- Holds a ball bearing down on a moving plate. A robot's tool shaft turns in the bearing at up to 660°/s, while the plate guides it sideways.
- Datum: shaft axis, plate's upper face z = 0.
- Bearing: outside 47 mm, 12 wide. Its lower 4 mm sit in the plate, and it stands up to z = 8.
- Plate: M5 threads at (±23, ±23).
- On the shaft above the bearing: a spacer 30 mm across from z = 8 to 17, then a collar 42 mm across. Both turn.
- Load: 2060 N sideways on the shaft at z = −58, which the bearing passes on to plate and housing.
- The bearing's outer ring must not move up or down.
- Dry, indoors. 400 a year.

Two thirds of the bearing's width stand above the plate, so this part is a bearing seat as well as a lid. It is milled from 6061 flat bar.

- A 47 mm bore, 7.8 mm deep, takes the bearing's upper part. With the plate's 4 mm that makes 11.8, so the ring is clamped between two shoulders. Seats for the full 12 mm wouldn't do: a standard bearing may be up to 0.12 mm narrower, and its ring could then move up and down by that much. The bore's depth is held to ±0.03, and the plate's designer is asked to hold its 4 mm to ±0.03 too. The screws then always press the ring down, and the housing stands 0.02 to 0.26 mm off the plate.
- The shoulder is 3 mm wide, and its 41 mm opening lets the spacer turn freely.
- The block is 60 × 60 mm, which leaves 6.5 mm of wall between the bore and each side and puts the screws in the corners.
- It is 15.8 mm high and stands 0.2 mm off the plate on a bearing of full width, so its top stays 1 mm below the turning collar.
- The screw holes are 5.5 mm, so the bore can centre itself on the bearing before the screws are tightened.
- It stays bare, as dry indoor air doesn't harm it.

CAD program (CadQuery, mm):

```python
"""Bearing housing."""

import cadquery as cq


def both_sides(*points):
    return [(x, side * y) for x, y in points for side in (1, -1)]


def four(x, y):
    return both_sides((x, y), (-x, y))


CLEAR = {5: 5.5}
LEAD_IN = 0.5
TIE_SCREWS = four(23, 23)
TIE_BEARING, BEARING_SINK, BEARING_LIP = dict(d=47, w=12), 4, 41  # 6005
CUP, CUP_RADIUS, CUP_H = 60, 5, 16
CLAMP_GAP = 0.2  # from the plate's face, z = 0, to the housing, so that the screws clamp the outer ring; the bore's depth is held to 0.03 either way

housing = (
    cq.Workplane("XY", origin=(0, 0, CLAMP_GAP))
    .rect(CUP, CUP)
    .extrude(CUP_H - CLAMP_GAP)
    .edges("|Z")
    .fillet(CUP_RADIUS)
    .faces("<Z")
    .workplane(origin=(0, 0, CLAMP_GAP))
    .cboreHole(BEARING_LIP, TIE_BEARING["d"], TIE_BEARING["w"] - BEARING_SINK - CLAMP_GAP)
    .faces("<Z")
    .edges(cq.selectors.RadiusNthSelector(-1))
    .chamfer(LEAD_IN)
    .faces("<Z")
    .workplane(origin=(0, 0, CLAMP_GAP))
    .pushPoints(TIE_SCREWS)
    .hole(CLEAR[5])
)

result = housing
```
